A shaft in a robot's wrist ends just outside the drive housing's cover. This cap holds the shaft's outer bearing and shuts the opening.

Measured from the cover's outer face, outward positive:

- Cover: aluminium sheet, 3 mm thick, with a 34 mm hole round the shaft; further holes can be added.
- Bearing: 10 × 26 × 8 mm, from −5 to +3 mm. The shaft ends flush with it.
- Belt pulley: 52 mm across its flanges, turns with the shaft inside the cover, from −6.5 mm inward.
- The bearing's outer ring must be free to slide lengthwise, as the shaft's other bearing locates it.
- Load: 380 N across the shaft, from a belt; about 240 rpm.
- Spatter and dust outside; the cap must be closed.
- One per robot, 100 robots a year.

The bearing sits partly inside and partly outside the cover, and so does the cap. A spigot of 34 mm, 5 mm long, centres it in the cover's hole, and a flange of 54 mm lies on the sheet. That leaves a wall of 4 mm round the 26 mm bearing.

The bore is 10 mm deep for an 8 mm bearing. It is bored to 26 H7, in which the outer ring can slide, and the 2 mm left over keep the ring off the bottom when shaft and housing warm unequally. Beyond it, 4 mm of solid metal closes the end.

Pressure on the seat is 380 / (26 × 8) = 1.8 MPa, so aluminium will do. The part is round, so it is turned from 6061 bar. Spigot and seat must share one axis; both are open to the same end, so they are cut in one clamping.

Four M4 threads on a 44 mm circle take screws from inside the cover, which leaves no screw head outside to catch spatter. Between sheet and pulley there are 3.5 mm: button heads, 2.2 mm high, clear the pulley by 1.3 mm, but the 4 mm heads of cap screws would strike it. The threads run right through the flange, so threadlocker has to seal them.

The model, in CadQuery:

```python
"""Shaft cap. z = 0 is the spigot's inner end, 5 mm inside the cover's outer face; z points outward."""

import cadquery as cq

LEAD_IN = 0.5

FORK_RIM = 152
FORK_COVER_T = 3
SHAFT_BEARING = (10, 26, 8)  # 6000
SHAFT_BEARING_Y = FORK_RIM - 2
SHAFT_CAP = (34, 54, 14)
CAP_SPIGOT = FORK_RIM + FORK_COVER_T - SHAFT_BEARING_Y

flange = (
    cq.Workplane("XY", origin=(0, 0, CAP_SPIGOT))
    .circle(SHAFT_CAP[1] / 2)
    .extrude(SHAFT_CAP[2] - CAP_SPIGOT)
    .edges("%CIRCLE")
    .chamfer(LEAD_IN)
)

cap = (
    cq.Workplane("XY")
    .circle((SHAFT_CAP[0] - 0.03) / 2)
    .extrude(CAP_SPIGOT)
    .union(flange)
    # bearing seat
    .faces("<Z")
    .workplane(origin=(0, 0, 0))
    .hole(SHAFT_BEARING[1], SHAFT_BEARING[2] + 2)
    .faces("<Z")
    .edges()
    .chamfer(LEAD_IN)
    # screw holes
    .faces(">Z")
    .workplane(origin=(0, 0, 0))
    .polarArray(44 / 2, 45, 360, 4)
    .hole(4)
)

result = cap
```
